A tall folding chair needs a footrest across its two front legs, 2,000 a year. Measure from the chair's centre.

The legs offer upright flats: the left 236 mm forward, the right 203.5. Each has a level hole 142 mm out and 184 mm above the floor: 6.2 mm at the left, 7 mm at the right, through 19 mm of wood. For folding, the right end comes free without tools and the board swings up about the left hole.

An 18 mm block, centred under the right hole and flush with the rear edge, stands on a ledge 29 mm below the hole. Two 5 mm screws, 40 apart, rise 17 mm from it, 16 mm from that edge.

Load: 1,000 N, chair held. Empty, at 7.9 kg, it must not tip under 500 N on the tread's middle line. The feet end 260 mm forward at the left, 233 at the right, 254 out.

Tipping limits the depth. I make the tread 64 mm deep, so its middle is 268 mm forward. At the right end, 205 mm out, that is 32 mm past the line through the feet, and the chair tips at 77 × 247/32 ≈ 590 N. A tread of 80 mm would tip it at about 470 N.

The right leg stands 33 mm further back, so the rear edge steps out there to a depth of 97 mm. The block fixes the thickness at 22 mm. In ash with the grain lengthwise, 1,000 N midway gives 71 N·m and 14 MPa.

At the left an M6 bolt passes through the board's depth. A 15.5 mm counterbore, 14 mm deep, sinks its head and lets an 80 mm bolt reach its nut. At the right an 8.5 mm hole, 22 mm deep, takes a threaded insert for a wing screw. The board is routed, its edges rounded 2 mm, then stained and lacquered.

The model, in CadQuery:

```python
"""Footrest. x = 0 is the chair's middle. y = 0 is the tread's front edge, 300 mm forward of the chair's centre, and y runs to the rear.
z = 0 is the middle of the board's thickness, 184 mm above the floor."""

from math import cos, radians, sin, tan
import cadquery as cq

PIVOT_Z = 395
LEAN = 34  # of the legs from upright, sideways
SPLAY = {1: 6, -1: 7.5}
EASE = 2
OUTER_Y = 200  # middle of an outer leg at the pivot
GRIP = 19
SPACER_L = 20.5
LONG_SCREW, PILOT_D, PILOT_SPARE = 35, 3.5, 0.5  # the screws that hold the cleat, the 18 mm block under the right end
STEP_Z, STEP_T, STEP_LEFT, STEP_RIGHT, STEP_W = 184, 22, -170, 205, 64
STEP_JOG, STEP_JOG_R, STEP_CORNER_R, STEP_HEEL_R = (-20, 25), 15, 4, 12
BOLT_HOLE, BORE_D, BORE_DEPTH = 6.2, 15.5, 14  # it swings on an M6 connector bolt with a 15 mm head, drawn snug against the outer leg
INSERT_HOLE = 8.5
INSERT_DEPTH = 22
CLEAT_T = 18
CLEAT_FLAT = 32
CLEAT_PITCH = 40


def sind(angle): return sin(radians(angle))


def cosd(angle): return cos(radians(angle))


def tand(angle): return tan(radians(angle))


LEG_PITCH = GRIP + SPACER_L
BOLT_AT = (STEP_Z - PIVOT_Z) / cosd(LEAN)
STEP_PILOT = LONG_SCREW - CLEAT_T + PILOT_SPARE


def leg_y(side, station):
    """From the chair's middle to a leg's. side: 1 the outer frame, which rises to the right; -1 the inner."""
    return OUTER_Y - LEG_PITCH * (side < 0) - station * tand(SPLAY[side])


STEP_WIDE = STEP_W + leg_y(1, BOLT_AT) - leg_y(-1, BOLT_AT)  # at the inner leg

# corners (x, y, radius)
STEP_OUTLINE = [(STEP_LEFT, 0, STEP_CORNER_R), (STEP_RIGHT, 0, STEP_CORNER_R), (STEP_RIGHT, STEP_WIDE, STEP_HEEL_R),
                (STEP_JOG[1], STEP_WIDE, STEP_JOG_R), (STEP_JOG[0], STEP_W, STEP_JOG_R), (STEP_LEFT, STEP_W, STEP_CORNER_R)]
BOLT_X = BOLT_AT * sind(LEAN)

board = (
    cq.Workplane("XY", origin=(0, 0, -STEP_T / 2))
    .polyline([c[:2] for c in STEP_OUTLINE])
    .close()
    .extrude(STEP_T)
)
for x, y, radius in STEP_OUTLINE:
    board = board.edges(cq.selectors.NearestToPointSelector((x, y, 0))).fillet(radius)
board = board.faces("|Z").edges().fillet(EASE)

# bolt
board = (
    board.copyWorkplane(cq.Workplane("XZ"))
    .pushPoints([(BOLT_X, 0)])
    .cboreHole(BOLT_HOLE, BORE_D, BORE_DEPTH)
)

# insert
board = (
    board.copyWorkplane(cq.Workplane("ZX", origin=(0, STEP_WIDE, 0)))
    .pushPoints([(0, -BOLT_X)])
    .hole(INSERT_HOLE, INSERT_DEPTH)
)

# cleat's pilot holes, from below
board = (
    board.copyWorkplane(cq.Workplane("YX", origin=(-BOLT_X, STEP_WIDE - CLEAT_FLAT / 2, -STEP_T / 2)))
    .rarray(1, CLEAT_PITCH, 1, 2)
    .hole(PILOT_D, STEP_PILOT)
)

result = board
```
